Two upright side members carry the boom of a walk-behind lifting machine. Each also takes half the load at the foot of the lift cylinder and stiffens the chassis lengthwise. Positions are behind the drive axle and above the floor.

- Boom pivot: 25 mm pin at (900, 1190). Cylinder foot: 25 mm pin at (675, 315).
- The pins must not turn; each has a key 4 wide that stands 1.5 out.
- The members' inner faces are 88 apart, with the cylinder between them.
- Deck top at 250; bulkhead's front face at 1020; a cross plate at 130.
- A steering arm, 70 wide, pivots at 980 on the middle, 832 high. It must stop against these members, 84 degrees each way.
- Cylinder force: up to 15.7 kN on each member. Axle load: 4.2 kN upward on each, at 0.
- Weight ahead of 600 does little for balance; keep it low.
- Yearly need: 300.

Cylinder foot and boom pivot pull against each other, so I keep both holes in one piece. No weld then lies between them. The piece is S355 plate of 10 mm, laser-cut. At the foot, 15.7 kN on 25 x 10 mm is 63 MPa. The holes are reamed in line with the opposite plate after welding, and keyways 1.8 deep are broached for the keys.

Along the deck the plate forms a spine 110 mm high, from the cross plate to the post. Behind the post it runs on to the bulkhead, where it is 80 high. The post rises from it, 95 mm wide, with a radius of 100 in the front corner where the two meet. Its rear edge at 950 stops the steering arm at 84.5 degrees each way.

Three slots of 105 x 50 lighten the front by about 1.1 kg. They lie near mid-height, where bending stress is low. At the rearmost slot the axle load gives 2.2 kN m, or about 120 MPa without any help from the deck.

The model, in CadQuery:

```python
"""Post cheek. The post and, along the deck, the spine that takes the lift cylinder's foot."""

import math
import cadquery as cq

PLATE = 10                                    # most welded plates
PIN = 25
KEY = 4
KEY_WAY = 1.8
AXLE_Z = 208
SADDLE_RISE = 37
DECK_Z, DECK_T = AXLE_Z + SADDLE_RISE, 5      # the front is kept light: only what lies well behind the drive axle balances the load
FLOOR = DECK_Z + DECK_T
BULKHEAD_Y = 1020
POST_FRONT = 855
POST_REAR = 950
SPINE_Y, SPINE_TOP = 130, 360                 # the post's cheeks run forward as a spine
SPINE_SLOT, SLOT_AT, SLOT_PITCH, SLOTS = (105, 50), (360, 302), 140, 3   # lighten it along its middle, clear of the lift cylinder's foot
PIVOT = (900, 1190)
LIFT_FOOT = (675, 315)


def heading(a, b):
    return math.degrees(math.atan2(b[1] - a[1], b[0] - a[0]))


def turned(origin, point, angle):
    c, s = math.cos(math.radians(angle)), math.sin(math.radians(angle))
    return origin[0] + point[0] * c - point[1] * s, origin[1] + point[0] * s + point[1] * c


def band(*circles):
    """The outline of a band laid anticlockwise round circles (x, y, radius); a negative radius is a hollow."""
    runs = []
    for a, b in zip(circles, circles[1:] + circles[:1]):
        way = heading(a, b) - math.degrees(math.asin((b[2] - a[2]) / math.dist(a[:2], b[:2])))
        runs.append((turned(a, (0, -a[2]), way), turned(b, (0, -b[2]), way)))
    outline = cq.Workplane("XY").moveTo(*runs[0][0])
    for (_, end), following, circle in zip(runs, runs[1:] + runs[:1], circles[1:] + circles[:1]):
        outline = outline.lineTo(*end)
        if circle[2]:
            outline = outline.tangentArcPoint(following[0], relative=False)
    return outline.close()


def keyed(plate, *points):
    """Pin holes, each with a keyway toward +x."""
    reach = PIN / 2 + KEY_WAY
    return (
        plate
        .pushPoints(points).circle(PIN / 2).cutBlind(PLATE)
        .pushPoints([(x + reach / 2, y) for x, y in points]).rect(reach, KEY).cutBlind(PLATE)
    )


shape = band((SPINE_Y, FLOOR, 0), (BULKHEAD_Y, FLOOR, 0), (BULKHEAD_Y, 330, 0), (POST_REAR + 30, 360, -30), (POST_REAR, 1100, 0), (*PIVOT, 42),
             (POST_FRONT, 1100, 0), (POST_FRONT - 100, SPINE_TOP + 100, -100), (SPINE_Y, SPINE_TOP, 0))
slots = (
    cq.Workplane("XY", origin=(*SLOT_AT, 0))
    .rarray(SLOT_PITCH, 1, SLOTS, 1)
    .slot2D(*SPINE_SLOT)
    .extrude(PLATE)
)

result = keyed(shape.extrude(PLATE), PIVOT, LIFT_FOOT).cut(slots)
```
